On a small indoor robot, this part joins a 100 mm wheel to its gear motor's shaft, passing 0.88 N m in steady running and 1.6 N m at peak, with about 25 N of weight across it. Measured outward from the motor's mounting face, the 8 mm shaft ends at 20 mm and has a flat, 7 mm across, from 5 to 20 mm; the motor's bracket and screw heads fill the first 4.7 mm; and the wheel's inner face stands at 18 mm, with a 12.1 mm bore and three M3 threads, 9 mm deep, on a 24 mm circle. Four are needed a year, and a wheel must come off with hand tools.

The wheel has to run true and come off quickly, so one piece centres on both shaft and wheel. It is turned from 6061, with a reamed 8 mm bore that uses the shaft from 5.5 mm to its end. A 12 mm spigot, 2 mm long, enters the wheel's bore and centres it. The 30 mm flange, 3.5 mm thick, takes three M3 screws; at peak each carries 1.6 / 0.012 / 3 = 44 N. Behind it a 16 mm collar, 9 mm long, leaves 4 mm of wall for an M4 set screw, which bears on the shaft's flat 10 mm from the motor's face. The collar is slim enough to leave room for the M3 heads beside it. Loosening the one set screw frees the wheel.

The model, in CadQuery:

```python
"""Hub. Couples a wheel, whose middle is z = 0, to the motor's shaft."""

import cadquery as cq

CLEAR = {2.2: 2.4, 2.5: 2.9, 2.9: 3.3, 3: 3.4, 3.5: 3.9, 4: 4.5, 5: 5.5}  # clearance hole by screw size
LEAD_IN = 0.5
PLATE_T = 2
DRUM_L = 44
HUB_D, HUB_T, HUB_PILOT, HUB_PCD, HUB_COLLAR_D, HUB_COLLAR_L = 30, 3.5, 12, 24, 16, 9
WHEEL_HALF = DRUM_L / 2 + PLATE_T
SHAFT_D = 8

HUB_END, HUB_BACK = PLATE_T - WHEEL_HALF, -WHEEL_HALF - HUB_T
HUB_NOSE, SET_SCREW_AT = HUB_BACK - HUB_COLLAR_L, HUB_BACK - HUB_COLLAR_L / 2

bore, pilot, collar, c = SHAFT_D / 2, HUB_PILOT / 2, HUB_COLLAR_D / 2, LEAD_IN
hub = (
    cq.Workplane("XZ")
    .polyline([(bore, HUB_NOSE + c), (bore + c, HUB_NOSE), (collar - c, HUB_NOSE), (collar, HUB_NOSE + c), (collar, HUB_BACK), (HUB_D / 2, HUB_BACK),
               (HUB_D / 2, -WHEEL_HALF), (pilot, -WHEEL_HALF), (pilot, HUB_END - c), (pilot - c, HUB_END), (bore, HUB_END)])
    .close()
    .revolve(360, (0, 0, 0), (0, 1, 0))
)
screws = (
    cq.Workplane("XY", origin=(0, 0, HUB_BACK))
    .polarArray(HUB_PCD / 2, 0, 360, 3)
    .circle(CLEAR[3] / 2)
    .extrude(HUB_T)
)
# through the +y wall of the collar only
set_screw = cq.Workplane("XZ", origin=(0, 0, SET_SCREW_AT)).circle(4 / 2).extrude(-HUB_D / 2)

result = hub.cut(screws).cut(set_screw)
```
